I need the corner post of a small rover's body, four per rover and 12 a year. Take the centre of its bottom end as datum. Lengthwise bars, 20 x 20 mm, butt against one side with their centres at 10, 110 and 200 mm up. Crosswise bars of the same size butt against the adjoining side at 10 and 200 mm. Every bar brings an M5 button-head screw in its end, head 9.5 mm across with a 3 mm hex socket, and the post has to hold that head. The screws are tightened with the frame standing.

A lid lies on top at 210 mm and is held by an M5 screw on the post's axis, which enters 5 mm. Thin panels go on the outer faces, at heights that users will change. Someone may lift the whole rover by one post: 130 N. Indoors, dusty.

Panels that move about want a slot along every face, and the bars' screw heads need something to hook behind. A 20 × 20 mm slotted 6063 profile does both, so the post is a 210 mm length sawn from stock.

The screw heads slide in behind the slot's lips. To tighten them, a key must pass through the post from the far side, so I drill 4 mm holes for the 3 mm key: lengthwise at 10, 110 and 200 mm, crosswise at 10 and 200 mm. A jig places them.

The profile's 4.2 mm core hole is right for tapping M5, and the lid's screw uses it. The thread is 6.5 mm deep and ends 1.5 mm above the top key holes. Where two holes cross, about 130 mm² of metal is left, so a 130 N lift gives 1 MPa.

CAD program (OpenSCAD, mm):

```openscad
// Upright. The heads of the joint screws slide in its slots; a key reaches them through the cross holes.

$fn = 96;

PROFILE = 20;
PROFILE_R = 1.5;
CORE_D = 4.2;
SLOT_W = 6.2;
SLOT_LIP = 1.6;
SLOT_ROOM = 12;
SLOT_KNEE = 3.1;
SLOT_H = 6.1;
SLOT_FLOOR = 6;
FRAME_H = 210;
LOWER_BAY = 80;
LEVELS = [PROFILE / 2, 1.5 * PROFILE + LOWER_BAY, FRAME_H - PROFILE / 2];
KEY_HOLE_D = 4;
CORNER_TAP = 6.5;
eps = 0.01;

// 20 x 20 extrusion with four 6 mm T-slots and a core hole for M5.
module profile_section() {
    face = PROFILE / 2;
    half = [
        [SLOT_W / 2, face + eps],
        [SLOT_W / 2, face - SLOT_LIP],
        [SLOT_ROOM / 2, face - SLOT_LIP],
        [SLOT_ROOM / 2, face - SLOT_KNEE],
        [SLOT_FLOOR / 2, face - SLOT_H]
    ];
    difference() {
        offset(r = PROFILE_R)
            square(PROFILE - 2 * PROFILE_R, center = true);
        for (a = [0 : 90 : 270])
            rotate(a)
                polygon(concat(
                    [for (i = [len(half) - 1 : -1 : 0]) half[i]],
                    [for (p = half) [-p[0], p[1]]]
                ));
        circle(d = CORE_D);
    }
}

difference() {
    linear_extrude(height = FRAME_H)
        profile_section();
    for (z = LEVELS)
        translate([0, 0, z])
            rotate([0, 90, 0])
                cylinder(d = KEY_HOLE_D, h = PROFILE, center = true);
    for (z = [LEVELS[0], LEVELS[2]])
        translate([0, 0, z])
            rotate([90, 0, 0])
                cylinder(d = KEY_HOLE_D, h = PROFILE, center = true);
    translate([0, 0, FRAME_H - CORNER_TAP])
        cylinder(d = 5, h = CORNER_TAP + eps);
}
```
